The first reduction of a micro servo needs a wheel that takes 5:1 from a 7-tooth motor pinion of module 0.3, 25° pressure angle and +0.45 shift, 6.26 mm away. It is carried by an 8-tooth pinion of the same module and shift, whose teeth are thinned by 0.005 mm and turned down to 2.6 mm over the lowest 0.9 mm, up to a shoulder. From that pinion's lower end, the motor pinion spans −0.3 to 1.0 mm, a fixed deck lies at −0.1 mm and a fixed roof at 1.35 mm; side walls stand 11.1 mm apart. It carries 13 mN·m at stall and turns at about 4,600 rpm in grease, 200,000 a year.

Five times seven gives 35 teeth. Unshifted they would measure 11.1 mm over the tips and touch both walls. A shift of −0.6 brings the wheel to 10.74 mm, with 0.18 mm free on each side.

The teeth carry only 13 mN·m / 5.2 mm = 2.5 N, so a 0.8 mm face in brass will do. Set against the shoulder, it leaves the pinion's end 0.1 mm proud below, and the wheel stays off the deck.

The blank is turned and parted off, then broached with a socket that matches the turned-down teeth. The socket is 0.005 mm tight on each flank but clear at tips and roots. It grips round the pinion without squeezing it inward, so the pinion's running bore keeps its size. The outer teeth are hobbed last, on that socket, which keeps them true to it, and are thinned by 0.025 mm for backlash.

CAD program (CadQuery, mm):

```python
"""First wheel. Its underside is zero, 0.1 mm above the pinion's lower end."""

import math
import cadquery as cq


class Gear:
    def __init__(self, module, teeth, shift, outside, thinning):
        self.module = module
        self.teeth = teeth
        self.shift = shift
        self.outside = outside
        self.thinning = thinning


FAST_MODULE = 0.3
PRESSURE_ANGLE = 25.0
CLOSE_CUT = 0.005
FREE_CUT = 0.025
WHEEL_D = 10.74
FAST_PINION = Gear(FAST_MODULE, 8, 0.45, 3.19, CLOSE_CUT)
FAST_WHEEL = Gear(FAST_MODULE, 35, -0.6, WHEEL_D, FREE_CUT)  # first, second and third wheels
FACE_1 = 0.8
FAST_STUB = 2.6
STUB_TIGHT, STUB_CLEAR = 0.005, 0.03  # tight on each flank and clear at the tip
ROOT_CLEAR = 0.25  # in modules; the socket clears the root and its fillets, so that the press doesn't close the bore
TOOTH_CHAMFER = 0.1


def polar(r, angle):
    return r * math.cos(angle), r * math.sin(angle)


def tooth_form(gear):
    """The root and base radii of an involute gear, and half the angle of a tooth as a function of the radius."""
    module, teeth, shift, thinning = gear.module, gear.teeth, gear.shift, gear.thinning
    alpha = math.radians(PRESSURE_ANGLE)
    base = module * teeth / 2 * math.cos(alpha)
    at_base = (math.pi / 2 + 2 * shift * math.tan(alpha) - thinning / module) / teeth + math.tan(alpha) - alpha

    def half(r):
        roll = math.acos(min(base / r, 1))
        return at_base - math.tan(roll) + roll

    return module * (teeth / 2 + shift - 1.25), base, half


def tooth_gaps(gear, start, end):
    """The gaps of an involute spur gear between two levels, with a tooth on +x."""
    root, base, half = tooth_form(gear)
    past, pitch = gear.outside / 2 + 0.02, 2 * math.pi / gear.teeth
    radii = [base + (past - base) * f for f in (0, 0.15, 0.4, 0.7, 1)]
    near = [polar(r, half(r)) for r in radii]
    far = [polar(r, pitch - half(r)) for r in reversed(radii)]
    gap = (
        cq.Workplane("XY")
        .workplane(offset=start)
        .moveTo(*polar(root, half(root)))
        .lineTo(*near[0])
        .spline(near[1:], includeCurrent=True)
        .threePointArc(polar(past, pitch / 2), far[0])
        .spline(far[1:], includeCurrent=True)
        .lineTo(*polar(root, pitch - half(root)))
        .threePointArc(polar(root, pitch / 2), polar(root, half(root)))
        .close()
        .extrude(end - start)
        .val()
    )
    return cq.Workplane("XY").polarArray(0, 0, 360, gear.teeth).eachpoint(lambda loc: gap.moved(loc), True)


def stub_socket(pinion, stub_d):
    """Corners of the broached bore that takes a pinion's turned-down teeth. It grips their flanks, which are nearly parallel, and so doesn't squeeze the hub."""
    root, base, half = tooth_form(pinion)
    radii = (root + ROOT_CLEAR * pinion.module, base, (base + stub_d / 2) / 2, stub_d / 2 + STUB_CLEAR)
    flank = [(r, half(r) - STUB_TIGHT / r) for r in radii]
    tooth = [(r, -angle) for r, angle in flank] + [(radii[-1], 0)] + flank[::-1]
    return [polar(r, 2 * math.pi * k / pinion.teeth + angle) for k in range(pinion.teeth) for r, angle in tooth]


def wheel_profile(gear, face):
    """Radius and height round a wheel's blank."""
    r = gear.outside / 2
    return [(r - TOOTH_CHAMFER, 0), (r, TOOTH_CHAMFER), (r, face - TOOTH_CHAMFER), (r - TOOTH_CHAMFER, face)]


def turned(profile):
    return (
        cq.Workplane("XZ")
        .polyline([(0, profile[0][1]), *profile, (0, profile[-1][1])])
        .close()
        .revolve(360, (0, 0, 0), (0, 1, 0))
    )


gear = FAST_WHEEL
face = FACE_1
pinion = FAST_PINION
stub_d = FAST_STUB

socket = cq.Workplane("XY").polyline(stub_socket(pinion, stub_d)).close().extrude(face)

result = turned(wheel_profile(gear, face)).cut(tooth_gaps(gear, 0, face)).cut(socket)
```
